This is the front half of the housing for a toy drone's camera, which a child tilts by hand between two cheeks 14.7 mm apart. Measure from the tilt axis, at mid-width: the lens axis runs 0.8 mm above it, and the rear half meets this one 1.1 mm ahead, with an outline 16.4 mm round cut to 14.4 mm over two side flats. Two lips on the rear half reach 1.3 mm into this part along those flats, 12.2 mm apart outside and 10.2 mm inside.

The lens body is 5 mm in diameter and 2 mm long, its front face 3.4 mm ahead of the axis, with a 2.4 mm nose standing 0.5 mm further and on it a tip, narrowing from 1.4 to 1 mm, that ends 0.9 mm beyond the face; a 6.5 mm square sensor sits behind it. Keep a 60 degree view clear, the horizon level within 1 degree, stray light out, and the lens safe from fingers. 100,000 a year.

Black ABS suits this job: it blocks light, moulds cleanly and can be cemented to the rear half. The cup has 1.05 mm walls and is drawn along the lens axis, so the mould needs no slides.

The front face lies 7.4 mm ahead of the tilt axis, 3.1 mm beyond the lens's tip, so a flat surface can't touch it. A child's finger sets that length. A round fingertip 8.6 mm across sinks 4.3 - √(4.3² - 2.4²) = 0.73 mm into the 4.8 mm step, and soft flesh goes deeper. With the face at 6.6 mm, the step's edge would be only 0.65 mm ahead of the lens's tip, and the finger would touch it. At 7.4 mm the edge is 1.45 mm ahead, so that fingertip stops 0.72 mm short of the lens's tip, which ends 0.9 mm inside its hole. The view, 1.08 mm in radius at the hole's rim, still passes its 1.25 mm. From a 2.5 mm hole the opening widens in steps from 4.8 to 12.6 mm, well outside the view.

Behind the hole a 5.12 mm pocket centres the lens, flared at its mouth for easy entry. A round pocket can't set the horizon, so two flats 6.56 mm apart hold the square sensor. They are about 5.2 mm long with 0.06 mm of play, which limits its roll to 0.06 / 5.2, or 0.7 degrees. Both flats stand inboard of the rear half's lips and have a chamfered lead-in.

The part in build123d (millimetres):

```python
"""Barrel front."""

import math
from build123d import *

DRAFT = 1
FIT = 0.06  # play at each side of the lens in its pocket
BARREL_D, BARREL_FLATS, BARREL_AXIS = 16.4, 14.4, 0.8
BARREL_SEAM = 1.1
BARREL_FRONT = 7.4  # far enough ahead that a child's fingertip in the steps stops short of the lens
BARREL_WALL = 1.05
LENS_RINGS, RING_STEP, LENS_HOLE = [12.6, 10, 7.4, 4.8], 0.55, 2.5
LENS_D = 5
LENS_FRONT = 3.4
LENS_LENGTH = 2
SENSOR_SIDE = 6.5
SENSOR_PLAY, KEY_WIDTH, KEY_END = 0.06, 5.2, 0.1  # two flats beside the sensor's square body keep the horizon level


def lean(height, angle=DRAFT):
    return height * math.tan(math.radians(angle))


def both_sides(points):
    """Points of the left side, followed by their twins on the right, backwards."""
    return [*points, *[(x, -y, *more) for x, y, *more in points[::-1]]]


def prism(sketch, start, end, taper=0):
    """The sketch, drawn from one height to another and narrowing on the way."""
    with BuildPart() as part:
        with BuildSketch(Plane.XY.offset(start)):
            add(sketch)
        extrude(amount=abs(end - start), dir=(0, 0, end - start))
        if taper:
            draft(part.faces().filter_by(Plane.XY, reverse=True), Plane((0, 0, start), z_dir=(0, 0, end - start)), taper)
    return part.part


def block(x0, x1, half, start, end, taper=0, end_taper=None):
    """A block across the middle plane, narrowing from its start to its end."""
    dx, dy = (lean(abs(end - start), angle) for angle in (taper if end_taper is None else end_taper, taper))
    with BuildPart() as part:
        with Locations(Pos((x0 + x1) / 2, 0, (start + end) / 2) * Rot(90 if end > start else -90, 0, 0)):
            Wedge(x1 - x0, abs(end - start), 2 * half, dx, dy, x1 - x0 - dx, 2 * half - dy)
    return part.part


def turned(*profile, axis=Axis.Z):
    """A solid of revolution from corners (radius, place along the axis, and a corner radius if it has one)."""
    corners = [(a, r, *more) if axis == Axis.X else (r, a, *more) for r, a, *more in profile]
    with BuildPart() as part:
        with BuildSketch(Plane.XZ) as section:
            Polygon(*[corner[:2] for corner in corners], align=None)
            for u, v, *radius in corners:
                if radius:
                    fillet(section.vertices().sort_by_distance((u, v, 0))[0], radius[0])
        revolve(axis=axis)
    return part.part


def barrel_bar(wall, start, end, taper=0):
    """A length of the barrel's section along x, less a wall."""
    with BuildSketch() as section:
        Circle(BARREL_D / 2 - wall)
        Rectangle(BARREL_D, BARREL_FLATS - 2 * wall, mode=Mode.INTERSECT)
    return Pos(0, 0, BARREL_AXIS) * Rot(0, 90, 0) * prism(section.sketch, start, end, taper)


def on_lens_axis(*profile):
    return Pos(0, 0, BARREL_AXIS) * turned(*profile, axis=Axis.X)


rings = [corner for k, d in enumerate(LENS_RINGS) for corner in ((d / 2, BARREL_FRONT - k * RING_STEP), (d / 2 - 0.25, BARREL_FRONT - (k + 1) * RING_STEP))]
seat_end = LENS_FRONT - LENS_LENGTH
with BuildPart() as cup:
    add(barrel_bar(0, BARREL_SEAM, BARREL_FRONT, DRAFT / 2))
    chamfer(cup.edges().group_by(Axis.X)[-1], 0.3)
    with BuildPart(mode=Mode.SUBTRACT) as room:
        add(barrel_bar(BARREL_WALL, BARREL_SEAM, BARREL_FRONT - BARREL_WALL, DRAFT / 2))
        add(on_lens_axis((0, seat_end), (LENS_D / 2 + 0.95, seat_end), (LENS_D / 2 + 1, BARREL_FRONT - 2.9), (LENS_RINGS[0] / 2, BARREL_FRONT - 1.5), (LENS_RINGS[0] / 2 + 0.2, BARREL_FRONT), (0, BARREL_FRONT)), mode=Mode.SUBTRACT)
    with BuildPart() as keys:
        flat = (SENSOR_SIDE + SENSOR_PLAY) / 2
        add(Pos(0, 0, BARREL_AXIS) * Rot(0, 90, 0) * block(-KEY_WIDTH / 2 - 0.05, KEY_WIDTH / 2 + 0.05, flat + 1.05, BARREL_FRONT - 2, KEY_END, DRAFT / 2))
        with BuildSketch(Plane.XY.offset(BARREL_AXIS)):
            Polygon(*both_sides([(KEY_END, flat + 0.3), (KEY_END + 0.3, flat), (seat_end, flat)]), align=None)
        extrude(amount=KEY_WIDTH, both=True, mode=Mode.SUBTRACT)
    add(on_lens_axis((0, BARREL_FRONT), *rings, (LENS_HOLE / 2, rings[-1][1]), (LENS_HOLE / 2, LENS_FRONT), (LENS_D / 2 + FIT, LENS_FRONT),
                     (LENS_D / 2 + FIT, seat_end + 0.3), (LENS_D / 2 + 0.25, seat_end), (0, seat_end)), mode=Mode.SUBTRACT)

result = cup.part
```
